Five commands on a toy robot's chest are pressed by a child's finger. This piece passes each press to its own switch. Datum: the middle switch's axis and the front of the circuit board, in mm.

- Switches: 9.5 high, 3.5 buttons, 1 N, 0.25 stroke; one in the middle, four 10.6 above, below, left and right.
- Chest wall: 2 thick, curved, outer face about 22.4 ahead of the board. Its windows are a circle of 10.6 and four quarter rings, radius 7.2 to 14.3, with bars of 1.9 between.
- Four posts, 4.2 across at the board, at ±11 sideways and ±18 up and down. Ribs round their feet end 15.7 ahead of the board.
- A microphone sits 21.5 below the middle, in a rubber boot 8 across that ends 15.4 ahead of the board. Its leads run on from there.
- At most 1.3 N per press in line with a switch; no key may come out or stick.
- Commands readable without print.
- 50,000 sets a year.

Five loose keys would need springs and sorting. I mould all five caps in ABS as one piece, hung from a ring-shaped frame. Sleeves round the four posts reach back to the board, so the board clamps the frame against the ribs without screws of its own.

Each outer cap hangs on two arms, 1.2 mm wide and 0.6 mm thick. The middle cap's two arms are 0.9 mm wide and run out through the gaps between its neighbours. Thin arms add only a few tenths of a newton to the switch's 1 N.

A 2.2 mm stem behind each cap ends 0.05 mm short of its button, so no switch is held down. The caps are hollow with 1.1 mm side walls, stand 1 mm proud of the chest and clear their windows by 0.25 to 0.4 mm. Ribs on their sides meet the wall from inside after 0.4 mm of lift, so a key can't be pulled out. The symbols are sunk 0.4 mm. The frame is open at the bottom for the microphone.

CAD program (FreeCAD, mm):

```python
"""Keypad. The solid's origin lies on the middle switch's axis, in the frame's front face, 15.7 ahead of the board.
Its z points out of the chest; seen from the front, its x runs up to the right at 45 degrees.
The constants are in the toy's own axes: z up from the floor, y backward from the seam between its front and rear shells."""

import math
import FreeCAD as App
import Part
from FreeCAD import Vector

WALL = 2
RIB_DRAFT = 0.6  # on ribs, bosses and core pins
LEAN = 1.5  # head and torso are widest this far past the seam, which gives the rim its draft
TORSO_ROWS = [(9.2, 40.3, 26.5, 32.5), (17, 41.9, 27.3, 33.2), (25, 42.3, 27.5, 33.5), (33, 41.3, 27.1, 33), (41, 39, 26.3, 31.3), (49, 36.2, 25, 28.5), (57, 33.7, 23.2, 25.2), (65, 31.8, 21, 22)]  # height, half width, depth of chest and of back
TORSO_FULL = 3
RIB_T = 1.1
KEYPAD_Z, KEYPAD_D, TALK_D, SECTOR_R, KEY_GAP = 33.7, 28.2, 10.2, 7.4, 2.3
KEY_PROUD = 1
KEY_WALL = 1.1
KEY_EDGE = 0.35
SYMBOL_DEPTH = 0.4
KEY_PITCH = 10.6  # from the middle switch to the others
FRAME_Y, FRAME_R, FRAME_W, FRAME_T = -20.4, 22, 2.2, 1.5  # the keys' frame
KEY_ARM_L, KEY_ARM_W, KEY_ARM_T, KEY_ARM_SPAN, STEM_D = 10, 1.2, 0.6, 11, 2.2
SWITCH_H = 9.5
KEY_STOP, KEY_LIFT = 0.9, 0.4  # ribs stand out from the keys' sides and meet the chest wall from inside after this lift
STEM_PLAY = 0.05  # a switch that stands high lifts its key toward its stop, and stays open
BOARD_Y = -4.7
POST_X = 11
POST_Z = 18
POST_D = 4.2
KEYPAD = App.Placement(Vector(0, FRAME_Y, KEYPAD_Z), App.Rotation(Vector(1, 0, 1), Vector(-1, 0, 1), Vector(0, -1, 0), "ZXY"))  # its x and y run through the gaps between the keys
SECTOR_KEYS = {"next": -45, "chat": 45, "previous": 135, "play": 225}  # direction on KEYPAD
POSTS = [(x, KEYPAD_Z + z) for x in (-POST_X, POST_X) for z in (-POST_Z, POST_Z)]


def slope(degrees):
    return math.tan(math.radians(degrees))


def turned(shape, degrees):
    return shape.rotated(Vector(0, 0, 0), Vector(0, 0, 1), degrees)


def polygon(points):
    return Part.makePolygon(points + points[:1])


def prism(wire, height):
    return Part.Face(wire).extrude(Vector(0, 0, height))


def section(z, half_width, half_depth):
    """A level section of the torso."""
    points = []
    for k in range(24):
        c, s = math.cos(math.radians(90 + 15 * k)), math.sin(math.radians(90 + 15 * k))
        r = (abs(c) ** TORSO_FULL + abs(s) ** TORSO_FULL) ** (-1 / TORSO_FULL)
        points.append(Vector(half_width * r * c, LEAN + (half_depth + LEAN) * r * s, z))
    curve = Part.BSplineCurve()
    curve.interpolate(Points=points, PeriodicFlag=True, Parameters=[float(k) for k in range(25)])
    return Part.Wire([curve.toShape()])


def belly(inset):
    sections = []
    for k, (z, a, depth, _) in enumerate(TORSO_ROWS):
        low, high = TORSO_ROWS[max(k - 1, 0)], TORSO_ROWS[min(k + 1, len(TORSO_ROWS) - 1)]
        across = math.hypot(1, (high[1] - low[1]) / (high[0] - low[0])) if k else 1
        sections.append(section(z + (0 if k else 0.4 * inset), a - inset * across, depth - inset))
    return Part.makeLoft(sections, True, False, False, 8)


def chest(proud):
    """The belly, grown by this much, as seen from KEYPAD."""
    return belly(-proud).transformed(KEYPAD.inverse().toMatrix())


def sector(grow):
    """The outline of an outer key, pointing along x."""
    outer, inner, side = KEYPAD_D / 2 + grow, SECTOR_R - grow, KEY_GAP / 2 - grow
    r = max(0.8 + grow, 0.3)

    def point(along, off):
        return Vector((along + off) / math.sqrt(2), (along - off) / math.sqrt(2), 0)

    def corner(radius, reach):
        """Start, middle and end of a rounded corner, from the straight side to the arc."""
        along = math.sqrt(reach ** 2 - (side + r) ** 2)
        centre = point(along, side + r)
        start, end = point(along, side), centre * (radius / reach)
        return start, centre + (start + end - centre * 2).normalize() * r, end

    def flip(p):
        return Vector(p.x, -p.y, 0)

    a1, m1, b1 = corner(outer, outer - r)
    a2, m2, b2 = corner(inner, inner + r)
    return Part.Wire([
        Part.Arc(flip(b1), Vector(outer, 0, 0), b1).toShape(),
        Part.Arc(b1, m1, a1).toShape(),
        Part.makeLine(a1, a2),
        Part.Arc(a2, m2, b2).toShape(),
        Part.Arc(flip(b2), Vector(inner, 0, 0), b2).toShape(),
        Part.Arc(flip(b2), flip(m2), flip(a2)).toShape(),
        Part.makeLine(flip(a2), flip(a1)),
        Part.Arc(flip(a1), flip(m1), flip(b1)).toShape(),
    ])


def key_prisms(grow, start=-FRAME_T, height=12, draft=1):
    """The outlines of all five keys, drawn up from KEYPAD."""
    low, high = grow, grow - height * slope(draft)
    outer = Part.makeLoft([sector(low), sector(high).translated(Vector(0, 0, height))], True, True)
    keys = [Part.makeCone(TALK_D / 2 + low, TALK_D / 2 + high, height)]
    keys += [turned(outer, turn) for turn in SECTOR_KEYS.values()]
    return [key.translated(Vector(0, 0, start)) for key in keys]


def key_symbols(height):
    """Sunk into the keys, upright as seen from the front: microphone, next, previous, play and chat."""

    def bar(x, y, width, length):
        return Part.makeBox(width, length, height, Vector(x - width / 2, y - length / 2, 0))

    cup = Part.Wire([
        Part.Arc(Vector(-2.2, -0.6, 0), Vector(0, -2.8, 0), Vector(2.2, -0.6, 0)).toShape(),
        Part.makeLine(Vector(2.2, -0.6, 0), Vector(1.65, -0.6, 0)),
        Part.Arc(Vector(1.65, -0.6, 0), Vector(0, -2.25, 0), Vector(-1.65, -0.6, 0)).toShape(),
        Part.makeLine(Vector(-1.65, -0.6, 0), Vector(-2.2, -0.6, 0)),
    ])
    capsule = Part.Wire([
        Part.Arc(Vector(1.05, 1.65, 0), Vector(0, 2.7, 0), Vector(-1.05, 1.65, 0)).toShape(),
        Part.makeLine(Vector(-1.05, 1.65, 0), Vector(-1.05, -0.45, 0)),
        Part.Arc(Vector(-1.05, -0.45, 0), Vector(0, -1.5, 0), Vector(1.05, -0.45, 0)).toShape(),
        Part.makeLine(Vector(1.05, -0.45, 0), Vector(1.05, 1.65, 0)),
    ])
    symbols = [prism(cup, height), prism(capsule, height), bar(0, -2.9, 0.6, 0.8)]
    for side in (-1, 1):
        points = [Vector(side * (KEY_PITCH + u), v, 0) for u, v in ((-1.8, -2.2), (0.7, -0.4), (0.7, 0.4), (-1.8, 2.2))]
        symbols += [prism(polygon(points), height), bar(side * (KEY_PITCH + 1.5), 0, 0.6, 4.6)]
    points = [Vector(u, v - KEY_PITCH, 0) for u, v in ((-2, -1.9), (-0.1, -0.3), (-0.1, 0.3), (-2, 1.9))]
    symbols += [prism(polygon(points), height), bar(0.7, -KEY_PITCH, 0.55, 3.8), bar(1.8, -KEY_PITCH, 0.55, 3.8)]
    for x, y, r in ((-1.1, 0.6, 1.6), (1.7, -0.7, 1.25)):
        centre = Vector(x, KEY_PITCH + y, 0)
        points = [centre + Vector(math.copysign(u, x) * r, v * r, 0) for u, v in ((0.2, -0.85), (0.8, -1.25), (0.7, -0.55))]
        symbols.append(Part.makeCylinder(r, height, centre).cut(Part.makeCylinder(r - 0.55, height, centre)))
        symbols.append(prism(polygon(points), height))
    return turned(symbols[0].multiFuse(symbols[1:]), -45)


def key_stop(distance):
    """A drafted rib across x."""
    height = 8
    wires = []
    for z, inset in ((0, 0), (height, height * slope(RIB_DRAFT))):
        a, b = KEY_STOP - inset, RIB_T / 2 - inset
        wires.append(polygon([Vector(distance + u, v, z - FRAME_T) for u, v in ((-a, -b), (a, -b), (a, b), (-a, b))]))
    return Part.makeLoft(wires, True, True)


def make_keypad():
    """Five hollow caps on springy arms, in one frame with four sleeves that reach to the board."""
    upright = App.Rotation(Vector(0, 0, 1), -45)
    posts = [upright.multVec(Vector(x, z - KEYPAD_Z, 0)) for x, z in POSTS]
    stem, sleeve = BOARD_Y - SWITCH_H - STEM_PLAY - FRAME_Y, BOARD_Y - FRAME_Y
    turns = list(SECTOR_KEYS.values())

    ceiling = chest(KEY_PROUD - KEY_WALL - SYMBOL_DEPTH)
    hollows = [key.common(ceiling) for key in key_prisms(-KEY_WALL)]

    symbols = key_symbols(12).cut(chest(KEY_PROUD - SYMBOL_DEPTH))

    stem_top = STEM_D / 2 + 16 * slope(RIB_DRAFT)
    stems = [Part.makeCone(STEM_D / 2, stem_top, 16, Vector(0, 0, -stem))]
    stems += [turned(Part.makeCone(STEM_D / 2, stem_top, 16, Vector(KEY_PITCH, 0, -stem)), turn) for turn in turns]
    inside = chest(KEY_PROUD - KEY_WALL / 2)
    stems = [s.common(inside) for s in stems]

    # four round the middle key, and one on each outer key
    inside = chest(-WALL - KEY_LIFT)
    stops = [turned(key_stop(d / 2), turn).common(inside) for d in (TALK_D, KEYPAD_D) for turn in turns]

    front = chest(KEY_PROUD)
    keys = []
    for key in key_prisms(0):
        key = key.common(front)
        top = max(key.Faces, key=lambda face: face.CenterOfMass.z)
        keys.append(key.makeFillet(KEY_EDGE, top.Edges))

    # two arms for each key
    arms = []
    for turn in turns:
        for y in (-KEY_ARM_SPAN / 2, KEY_ARM_SPAN / 2):
            arm = Part.makeBox(KEY_ARM_L, KEY_ARM_W, KEY_ARM_T, Vector(FRAME_R - KEY_ARM_L, y - KEY_ARM_W / 2, -FRAME_T))
            arms.append(turned(arm, turn))
    for turn in (0, 90):
        arm = Part.makeBox(FRAME_R - TALK_D / 2 + 1, 0.9, KEY_ARM_T, Vector(TALK_D / 2 - 0.5, -0.45, -FRAME_T))
        arms.append(turned(arm, turn))

    keypad = keys[0].multiFuse(keys[1:] + arms + stops)
    keypad = keypad.cut(symbols)
    for hollow in hollows:
        keypad = keypad.cut(hollow)

    # the frame is open at the bottom, for the microphone
    back = Vector(0, 0, -FRAME_T)
    opening = KEY_ARM_SPAN - KEY_ARM_W - 0.6
    frame = Part.makeCylinder(FRAME_R + FRAME_W, FRAME_T, back)
    frame = frame.cut(Part.makeCylinder(FRAME_R, FRAME_T, back))
    frame = frame.cut(Part.makeBox(10, opening, FRAME_T, Vector(FRAME_R - 5, -opening / 2, -FRAME_T)))
    frame = turned(frame, SECTOR_KEYS["play"])
    collars = [Part.makeCylinder(POST_D / 2 + 1.8, FRAME_T, post + back) for post in posts]

    foot = Vector(0, 0, -sleeve)
    sleeves = [Part.makeCone(POST_D / 2 + 1.5, POST_D / 2 + 1.65, sleeve, post + foot) for post in posts]
    keypad = keypad.multiFuse(stems + [frame] + collars + sleeves)
    for post in posts:
        keypad = keypad.cut(Part.makeCone(POST_D / 2 + 0.47, POST_D / 2 + 0.32, sleeve, post + foot))
    return keypad.removeSplitter()


result = make_keypad()
Part.show(result)
```
